When control of a robot's base joint is lost, something solid has to end its turn. This part hangs from the turning frame and strikes a cast lug on the base.

1. The frame has a blind hole, 40.1 mm across and 66 mm deep, open downward, 285 mm from the turning axis. An M10 set screw enters it from the side, 39 mm above the mouth.
2. The lug's top lies 34 mm below the mouth. Its flanks are nearly upright and reach further down.
3. Low ribs on the base pass under the part, 97 mm below the mouth, and must not be touched.
4. The drive can push with 7,800 Nm.
5. It is fitted before the frame is lowered on the base, whose top then lies 106 mm below the mouth.

One per robot, 1,000 a year.

At a radius of 285 mm, 7,800 Nm becomes a push of 27 kN. The lug's flank leans back slightly, so first contact is near the pin's lower end, about 87 mm below the mouth. On a 40 mm section that bends the pin to 27.4 kN x 87 / 6,283 mm³ = 380 MPa. Bright drawn C45 yields only a little above that, so the pin stands the drive's push, while a crash at speed will bend it.

It is a plain length of bright bar, 155 mm long, which needs no turning on its diameter. It fills the hole and hangs 89 mm out: 55 mm of overlap with the lug, and 8 mm clear of the ribs. Both ends have 2 mm chamfers to lead into the hole. There is no head or thread; one set screw holds it. At 155 mm it is too long to drop out above the base, so replacing a bent pin means lifting the frame off.

CAD program (build123d, mm):

```python
"""Stop pin, upright as it hangs; z = 0 is its lower end, 89 mm below the mouth of the frame's hole."""

from build123d import *

STOP_PIN_D = 40


def outline(points):
    """A closed outline through (u, v) corners; a third number rounds that corner."""
    with BuildSketch() as sketch:
        Polygon(*[p[:2] for p in points], align=None)
        for u, v, radius in (p for p in points if len(p) == 3):
            fillet(sketch.vertices().sort_by_distance((u, v, 0))[0], radius)
    return sketch.sketch


def turned(profile, plane=Plane.XY, mode=Mode.ADD):
    """A profile of (radius, height) corners, revolved about the plane's normal."""
    revolve(plane.location * (Plane.XZ * outline(profile)), Axis(plane.origin, plane.z_dir), mode=mode)


STOP_PIN = [(0, 0), (18, 0), (STOP_PIN_D / 2, 2), (STOP_PIN_D / 2, 153), (18, 155), (0, 155)]

with BuildPart() as pin:
    turned(STOP_PIN)

result = pin.part
```
